Design one double gear that serves both middle stages of a small robot's gearbox. Each gearbox holds two of them, and each car two gearboxes: 10,000 pieces a year.

- Teeth: module 0.5, 20° pressure angle.
- Driven by a 12-tooth pinion, profile shift +0.3, at 12.5 mm centres.
- Drives a 38-tooth wheel at 12.5 mm in one position and a 36-tooth wheel at 12 mm in the other. Both have shift −0.3.
- Turns on a fixed, hardened 2 mm pin (m6), greased for life.
- Thrust faces stand 5.6 mm apart. From the lower one, the driving pinion covers 0.1 to 2.7 mm, and the gear to be driven begins at 2.7 mm, or at 2.55 mm when its shaft's end play lets the 36-tooth wheel down.
- Worst load, with the car's wheel stalled: 49 N at the small teeth.

The centre distances fix the teeth: 2 × 12.5 / 0.5 − 12 = 38 on the wheel, and 12 on the pinion. The pinion takes a shift of +0.3, which avoids undercut at 12 teeth; the wheel takes −0.3 to keep the centres.

Pinion and wheel touch, so a hob would have no room to run out. I mould both in one from 42CrMo4 powder and sinter them, which 10,000 a year can carry. The bore is then reamed and the piece hardened, for the stall load and for running on a hard pin.

The wheel's face is 2 mm and the whole gear 5.2 mm long. That leaves 0.4 mm of end play, and the wheel, floated right up, reaches 2.4 mm. That is 0.3 mm short of a next gear at 2.7 mm, and 0.15 mm short of the 36-tooth wheel when that is let down to 2.55 mm. A 2.2 mm face would reach 0.05 mm past that lowered wheel, and their faces could rub. The 2.05 mm bore gives 0.04 to 0.06 mm of play for grease. A 0.3 mm lead-in opens its lower end.

The model, in CadQuery:

```python
"""Stage wheel. Wheel and pinion in one; its greased bore runs on a hardened pin with 0.04 to 0.06 of play.
z = 0 is the wheel's lower face, which floats 0 to 0.4 above the lower thrust face."""

from math import acos, cos, degrees, pi, radians, sin, tan
import cadquery as cq

LEAD_IN = 0.3  # at the bore's lower mouth


def polar(radius, angle, centre=(0, 0)):
    return centre[0] + radius * cos(radians(angle)), centre[1] + radius * sin(radians(angle))


MODULE, PRESSURE_ANGLE, SHIFT, BACKLASH = 0.5, 20, 0.3, 0.06
PINION_TEETH = 12
WHEEL_TEETH = 38
GEAR_BORE = 2.05
GEAR_FACE = 2  # floated right up, it stays 0.15 below the lowered 36-tooth wheel
GEAR_L = 5.2


def gear_sketch(teeth, shift):
    """Teeth, the first on +x; each flank is one arc, within 0.02 of the involute."""
    pitch_r, angle = MODULE * teeth / 2, radians(PRESSURE_ANGLE)
    base_r, tip_r, root_r = pitch_r * cos(angle), pitch_r + MODULE * (1 + shift), pitch_r - MODULE * (1.25 - shift)
    thickness = MODULE * (pi / 2 + 2 * shift * tan(angle)) - BACKLASH

    def half_angle(r):
        roll = acos(min(base_r / r, 1))
        return degrees(thickness / (2 * pitch_r) + tan(angle) - angle - tan(roll) + roll)

    radii = (root_r, (root_r + tip_r) / 2, tip_r)
    gear = cq.Workplane("XY")
    for k in range(teeth):
        middle = 360 * k / teeth
        rising, falling = ([polar(r, middle + side * half_angle(r)) for r in radii] for side in (-1, 1))
        gear = gear.lineTo(*rising[0]) if k else gear.moveTo(*rising[0])
        gear = gear.threePointArc(*rising[1:]).lineTo(*falling[2]).threePointArc(falling[1], falling[0])
    return gear.close()


wheel = (
    gear_sketch(WHEEL_TEETH, -SHIFT)
    .extrude(GEAR_FACE)
    .union(gear_sketch(PINION_TEETH, SHIFT).extrude(GEAR_L))
    .faces("<Z")
    .workplane(origin=(0, 0, 0))
    .cskHole(GEAR_BORE, GEAR_BORE + 2 * LEAD_IN, 90)
)

result = wheel
```
